This gear turns a sailing boat's rig, in grease inside a sealed cover, at up to 18 N m. It meshes with a 12-tooth pinion of module 1.5, 20 degrees, shifted out by 0.3, at a centre distance of 36 mm, and must turn three times slower. Heights are from the foot of the aluminium hub that it sits on: the pinion's teeth span 3.5 to 24.5 mm; the hub measures 35.94 mm in diameter up to 18, 37.94 up to 24, then a 44 mm shoulder. A tolerance ring on the hub from 5 to 17 needs a 38 mm bore round it, and lets gear and hub slip under a blow. The cover's wall comes within 30 mm of the axis. Yearly need: two.

A third of the pinion's speed means 36 teeth, and the centre distance is then the standard one, so I shift these teeth in by the same 0.3. That also brings the tip radius down to 28.05 mm, clear of the cover. At 18 N m the pitch line carries 18 / 0.027 = 667 N. Over a 20 mm face that is under 100 MPa at the roots, low for tempered 42CrMo4.

When the ring slips, the wheel must still run true. So it is guided on both sides of the ring: a 36 mm bore in a 4 mm boss below the teeth, and the upper end of the 38 mm bore on the hub's land. Both bores and the blank are turned in one chucking, then the teeth are hobbed true to them. The rim under the teeth is still 5.7 mm thick. Nickel plating guards against salt air.

The part in build123d (millimetres):

```python
"""Sail wheel."""

import math
from build123d import *

ON_BASE = (Align.CENTER, Align.CENTER, Align.MIN)
SIDES = MINUS, PLUS = (-1, 1)
LEAD_IN = 0.5
MODULE = 1.5
WHEEL_TEETH = 36
SHIFT = 0.3
BACKLASH = 0.15
HUB_D = 38
HUB_FOOT = (36, 18)
WHEEL_FACE = (4, 24)
WHEEL_BOSS = 42


def polar(radius, angle):
    return radius * math.cos(math.radians(angle)), radius * math.sin(math.radians(angle))


def gear_outline(teeth, shift):
    """Involute teeth of 20 degrees, the first on +X."""
    pitch_r = MODULE * teeth / 2
    base_r, tip_r, root_r = pitch_r * math.cos(math.radians(20)), pitch_r + (1 + shift) * MODULE, pitch_r - (1.25 - shift) * MODULE
    thickness = MODULE * (math.pi / 2 + 2 * shift * math.tan(math.radians(20))) - BACKLASH
    involute = lambda r: math.sqrt(max((r / base_r) ** 2 - 1, 0)) - math.acos(min(base_r / r, 1))
    half = lambda r: math.degrees(thickness / (2 * pitch_r) + involute(pitch_r) - involute(r))
    start_r, edges = max(base_r, root_r), []
    for k in range(teeth):
        on = lambda r, side, tooth=k: polar(r, 360 * tooth / teeth + side * half(r))
        edges += [Edge.make_three_point_arc(on(start_r, side), on(0.55 * start_r + 0.45 * tip_r, side), on(tip_r, side)) for side in SIDES]
        edges += [Edge.make_line(on(tip_r, -1), on(tip_r, 1)), Edge.make_line(on(root_r, 1), on(root_r, -1, k + 1))]
        edges += [Edge.make_line(on(root_r, side), on(start_r, side)) for side in SIDES if start_r > root_r]
    return Face(Wire(edges))


def turned(*profile):
    """A solid of revolution about Z from its (radius, z) corners."""
    with BuildPart() as part:
        with BuildSketch(Plane.XZ):
            with BuildLine():
                Polyline(*profile, close=True)
            make_face()
        revolve(axis=Axis.Z)
    return part.part


def wheel_bore():
    r, foot, (low, high) = HUB_D / 2, HUB_FOOT[0] / 2, WHEEL_FACE
    return [(r + LEAD_IN, high), (r, high - LEAD_IN), (r, low), (foot, low), (foot, 0)]


low, high = WHEEL_FACE
with BuildPart() as wheel:
    Cylinder(WHEEL_BOSS / 2, low, align=ON_BASE)
    with BuildSketch(Plane.XY.offset(low)):
        add(gear_outline(WHEEL_TEETH, -SHIFT))
    extrude(amount=high - low)
    add(turned((0, high), *wheel_bore(), (0, 0)), mode=Mode.SUBTRACT)

result = wheel.part
```
